This piece joins a robot's forearm tube to the side port of its wrist. Heights are from the port's face, toward the tube. The port has a 56 mm pilot bore, 6.5 mm deep, and eight M3 hexagon screws on a 63.5 mm circle, at 22.5° and every 45°. They stand preset, with heads 6.4 mm across corners, and are tightened from the side with a 3.5 mm thick spanner. A radial M3 locating screw at 0° reaches in to 25.4 mm radius, 4 mm below the face. The tube, 75 mm outside, ends at 8 mm; its bore is 72.7 mm up to 14.2 mm and 70.6 mm beyond. A loose sealing ring slides back into the wider bore. The tube has a 3.1 mm hole at 180°, at height 16.7 mm. Wires with plugs up to 8 × 12 mm pass through. Bending and torsion reach 28 N·m. 4,000 a year.

The screws are hidden by the tube's end and must be reached from the side, so the piece becomes a spool: a thin flange on the port, a narrow neck, and a plug in the tube. It is turned from 6061-T6.

The flange is 2.5 mm thick, with eight keyholes. Their 6.8 mm ends pass the preset heads, and a 17° twist brings the screws into 3.4 mm slots. The 53 mm neck stays 2 mm clear of the heads and leaves the sealing ring its room. With a 43 mm bore it passes the plugs. The thin flange is the weak section: the worst screw pulls 2 × 28,000/(8 × 31.75) = 220 N, which bends it to about 36 MPa.

The 70.4 mm plug is 20 mm long and leaves 0.1 mm all round for epoxy. An 8 mm web gives the radial M3 thread solid metal behind the tube's hole. A gap in the spigot takes the locating screw's tip.

The model, in build123d:

```python
"""Forearm flange."""

import math
from collections import namedtuple
from build123d import *

WRIST_PITCH = 94.65
PITCH = {1.6: 0.35, 2: 0.4, 2.5: 0.45, 3: 0.5, 4: 0.7, 6: 1, 8: 1.25}
CLEAR = {2: 2.4, 3: 3.4, 4: 4.5, 6: 6.6, 8: 8.5}
PILOT_PLAY = 0.06
TUBE_PLAY, TUBE_SKIM = 0.2, 0.3  # the tube's end is bored true for the bond
LEAD = 0.5  # lead-in chamfers
EDGE = 0.3  # broken edges
SPIGOT_L = 6
ALIGN_DEPTH = 4  # alignment screw below a coupling's face
END_PLATE_T = 4
AXLE_STOP_T = 0.7
NOSE_GAP = 0.7
BOARD_POST, COVER_POST = 15, 14
BOARD_T, COVER_T = 1.6, 1.5
STAR_T = 1.5
CLUTCH_LIFT, CLUTCH_L, CLUTCH_WASHER_T, CLUTCH_SPRING_L, SHAFT_FLAT = 0.4, 10, 1.2, 2.2, 0.25
STAR_LIFT = CLUTCH_LIFT + 2 * CLUTCH_WASHER_T + CLUTCH_SPRING_L
PIN_COLLAR_D = 10.4
DISC_LIFT = 4
HUB_FLANGE_T = 3
HUB_SETTING = 0.5
HEAD = (16, 24, 10)
HEAD_LAP = 3.9
BRACKET_W = 7
SLIDE_LAP = 1.5
SLIDE_PLAY = 0.4
SLIDE_COLLAR_T, SLIDE_SPARE = 1, 0.2
Socket = namedtuple("Socket", "size rows poles pitch drill")
BEARINGS = {688: (8, 16, 5), 6802: (15, 24, 5), 6805: (25, 37, 7), 6806: (30, 42, 7)}


class Joint:
    """A joint module. Its axis is z, with the lid above and the output below; the side port looks along x."""

    def __init__(j):
        j.body_r, j.port_r, j.stator_r = j.body_d / 2, j.port_d / 2, j.stator_d / 2
        j.spline_z = j.face_z + j.flange_t
        j.spanner_gap = j.spanner_lane + SLIDE_COLLAR_T
        j.mouth_z = j.spline_z + j.spanner_gap
        j.seat_z = j.spline_z + j.gear_l
        j.floor_z = j.seat_z + j.bulkhead_t
        j.front_z = j.seat_z + 1.5
        j.front_top = j.front_z + BEARINGS[j.front][2]
        j.stator_z = j.front_top + 2.65
        j.rear_z = j.stator_z + j.stack_l + 3.5
        j.plate_z = j.rear_z + BEARINGS[j.rear][2] + 2
        j.deck_z = j.plate_z - END_PLATE_T
        j.clutch_z = j.plate_z + CLUTCH_LIFT
        j.star_z = j.plate_z + STAR_LIFT
        j.clip_top = j.star_z + STAR_T + CLUTCH_WASHER_T + j.clutch_clip[1]
        j.hub_z = j.clutch_z + CLUTCH_L + HUB_SETTING
        j.board_z = j.plate_z + BOARD_POST
        j.board_top = j.board_z + BOARD_T
        j.disc_z = j.board_top + DISC_LIFT
        j.steady_z = j.disc_z - HUB_FLANGE_T
        j.cover_z = j.board_top + COVER_POST
        j.cover_top = j.cover_z + COVER_T
        j.axle_z = j.face_z - SPIGOT_L + AXLE_STOP_T
        j.axle_l = j.cover_top - j.axle_z
        j.nose_z = j.spline_z + NOSE_GAP
        j.cam_z = j.spline_z + 4
        j.key_z = j.cam_z + j.cam_l / 2
        j.lead_z = j.stator_z + j.stack_l + j.winding_h / 2
        j.sleeve_r = j.stator_r + j.sleeve_t
        j.slide_d = j.slide_bore - SLIDE_PLAY
        j.slide_l = j.spanner_gap + SLIDE_LAP
        j.slide_room = j.spanner_lane + SLIDE_LAP + SLIDE_SPARE
        j.star_r = j.pin_r - PIN_COLLAR_D / 2 + j.pin_catch
        j.flat_x = j.hub_seat / 2 - SHAFT_FLAT
        j.disc_pcd = j.hub_d + 4.6
        j.hub_flange_d = j.hub_d + 9
        j.head_r = j.disc_d / 2 - HEAD_LAP
        j.bracket_r = j.head_r + HEAD[0] - BRACKET_W / 2
        j.reader_r = j.magnet_d / 2 - 3.5
        j.gear_angles = [(k + 0.5) * 360 / j.gear_screws for k in range(j.gear_screws)]
        j.spline_angles = [(k + 0.5) * 360 / j.spline_screws for k in range(j.spline_screws)]


class SmallJoint(Joint):
    name = "Small"
    body_d, port_d, port_x, wall = 76, 74.4, 45, 2.5
    face_z = port_x - WRIST_PITCH
    rim_z, rim_slant, lid_lap = 27.5, 19, 0.8
    lid_top, crown_x, crown_r, lid_taper, lid_round, lid_wall = 57, 5, 400, 5.5, 7, 1.8
    post_r, post_angles = 29, (60, 180, 300)
    flange_d, flange_t, slide_bore = 75.4, 2.5, 72.7
    spanner_lane = 4.5  # for a standard open spanner, 5.5 across flats and 3.5 thick
    screw, coupling_pcd, coupling_screw_l, washer, keyhole_d, twist = 3, 63.5, 8, (6, 0.5), 6.8, 17
    coupling_angles = [22.5 + 45 * k for k in range(8)]
    pilot_d, web_t, align_r, align_l = 56, 3.5, 35.4, 10
    gear_d, gear_l, gear_step, gear_pcd, gear_screws, gear_screw_l = 70, 23.5, 7, 64, 8, 22  # size 14 hat gear
    gear_screw = "Button screw"  # its low head stays out of the spanner's lane
    spline_d, spline_pcd, spline_screws, spline_screw_l, teeth_d, teeth_l, seal = 50, 44, 8, 8, 36, 6, (56, 3)
    hat_o_ring, spline_o_ring = (53, 1), (37, 1)  # bore and cord
    cam_bore, cam_l, key, key_depth, circlip = 14, 12, (2, 8), 1.2, (13.4, 1, 1.1)
    bulkhead_t, sleeve_t, front, rear, steady, bearing_grip = 3, 2.3, 6802, 6802, 688, 0.01  # k5 seats
    stator_d, stack_l, winding_h, winding_rim, air_d, rotor_bore, phase_d = 50, 14, 4, 1.6, 35, 26, 1.4
    shaft_bore, input_seal_d, hub_seat, axle_d, axle_wall = 9, 12, 11.5, 8, 0.8
    clutch_seat, clutch_d, clutch_clip, clutch_free, clutch_newtons = 13, 19, (12.4, 1, 1.1), 3.2, 90  # slips at 29 N m of the joint, 18 if oily
    hub_d, disc_d, magnet_d, head_angle, reader_angle = 19, 37, 18, 115, 204
    pin_r, solenoid_r, pin_angle, pin_catch, guide_core_w, guide_core_angle = 29.3, 28.5, 240, 1.4, 2.5, 240
    star_arms, star_widths = 4, (5.6, 4.2, 3)  # from root to tip
    lid_posts, cover_r = (6, 6, 6), 24.5
    rib_angles, wall_ribs = (157.5, 202.5), (112.5,)
    board_r, board_flat, board_w, wire_x, phase_y, power_d = 33.8, 31, 70, 32.7, -7, 1.6
    power, motor = Socket((4.5, 8, 12), 1, 2, 3, 1.1), Socket((4.5, 12.6, 12), 1, 3, 3, 1.1)
    power_at, bus_at, motor_at = (23, 11.5), (23, 0), (20, -14)


SMALL = SmallJoint()
FORE_TUBE_D, FORE_TUBE_WALL = 75, 2.5
PLUG_L, PLUG_WALL = 20, 3.5  # the plug, bonded into the tube with structural epoxy
FORE_SEAT_R = FORE_TUBE_D / 2 - FORE_TUBE_WALL + TUBE_SKIM
FORE_PLUG_R = FORE_SEAT_R - TUBE_PLAY / 2
FORE_PLUG_Z = SMALL.flange_t + SMALL.spanner_gap + SMALL.slide_room
FORE_WEB_T = 8
FORE_SCREW = (3, 5)
FORE_SCREW_IN = 2.5
UP = (Align.CENTER, Align.CENTER, Align.MIN)
CUT = Mode.SUBTRACT
Drilling = namedtuple("Drilling", "at along d depth tap tap_depth", defaults=(0, 0))
X_OUT = (1, 0, 0)
Z_UP = (0, 0, 1)


def polar(r, angle, z=0.0):
    return (r * math.cos(math.radians(angle)), r * math.sin(math.radians(angle)), z)


def tapped(at, along, m, depth):
    return Drilling(at, along, m - PITCH[m], depth + 1.6 * PITCH[m], m, depth)


def drill(holes):
    """Cuts a table of holes into the piece in hand; threads stand at their major diameter."""
    sizes = {}
    for h in holes:
        for size in [(h.d, h.depth)] + [(h.tap, h.tap_depth)] * bool(h.tap):
            sizes.setdefault(size, []).append(Plane(h.at, z_dir=h.along))
    for (d, depth), mouths in sizes.items():
        with Locations(*mouths):
            Cylinder(d / 2, depth, align=UP, mode=CUT)


def chamfered(profile):
    """The corners (r, z) of a profile; a third number chamfers that corner."""
    out = []
    for k, p in enumerate(profile):
        here = Vector(p[:2])
        ways = [(Vector(q[:2]) - here).normalized() * p[2] for q in (profile[k - 1], profile[(k + 1) % len(profile)])] if len(p) > 2 else [Vector()]
        out += [((here + way).X, (here + way).Y) for way in ways]
    return out


def half_section(profile, cast=False):
    """The sketch of a round piece; on a casting a corner's third number is a radius."""
    with BuildSketch(Plane.XZ) as sketch:
        with BuildLine():
            Polyline([p[:2] for p in profile] if cast else chamfered(profile), close=True)
        make_face()
        for r, z, radius in [p for p in profile if cast and len(p) > 2]:
            fillet(sketch.vertices().sort_by_distance((r, z, 0))[0], radius)
    return sketch.sketch


def keyholes(j):
    """The heads pass the wide ends; a twist brings the shanks to the slots' ends."""
    r = j.coupling_pcd / 2
    with BuildSketch() as sketch:
        for a in j.coupling_angles:
            SlotArc(Edge.make_three_point_arc(polar(r, a), polar(r, a + j.twist / 2), polar(r, a + j.twist)), CLEAR[j.screw])
        with Locations(*[polar(r, a + j.twist) for a in j.coupling_angles]):
            Circle(j.keyhole_d / 2)
    return sketch.sketch


def guide_groove(j):
    """The gap in a spigot that takes the alignment screw's tip."""
    with BuildSketch(Plane.XY.offset(2 - ALIGN_DEPTH)) as sketch:
        with Locations((j.pilot_d / 2 - 1.5, 0)):
            Rectangle(5, CLEAR[3])
    return sketch.sketch


def coupling_profile(j, floor_z, d=None):
    """Spigot and rim of a coupling's flange, from the inside outward; the coupling's face is z = 0."""
    spigot, rim = (j.pilot_d - PILOT_PLAY) / 2, (d or j.flange_d) / 2
    inside = j.pilot_d / 2 - 2.5
    return [(inside, floor_z), (inside, -SPIGOT_L, EDGE), (spigot, -SPIGOT_L, LEAD), (spigot, 0), (rim, 0, EDGE), (rim, j.flange_t, EDGE)]


def forearm_flange_profile():
    neck, top, inside = SMALL.spline_d / 2 + 1.5, FORE_PLUG_Z + PLUG_L, FORE_PLUG_R - PLUG_WALL
    bore, web = neck - 5, FORE_PLUG_Z + FORE_WEB_T
    return [(bore, -1, LEAD), *coupling_profile(SMALL, -1), (neck, SMALL.flange_t), (neck, FORE_PLUG_Z), (FORE_PLUG_R, FORE_PLUG_Z),
            (FORE_PLUG_R, top, 1), (inside, top, LEAD), (inside, web), (bore, web, LEAD)]


def forearm_flange_thread():
    return [tapped((-FORE_PLUG_R, 0, FORE_PLUG_Z + FORE_SCREW_IN), X_OUT, FORE_SCREW[0], 4)]


j = SMALL
profile = forearm_flange_profile()
holes = forearm_flange_thread()

with BuildPart() as flange:
    revolve(half_section(profile), Axis.Z)
    extrude(keyholes(j), j.flange_t, dir=Z_UP, mode=CUT)
    extrude(guide_groove(j), -SPIGOT_L, mode=CUT)
    drill(holes)

result = flange.part
```
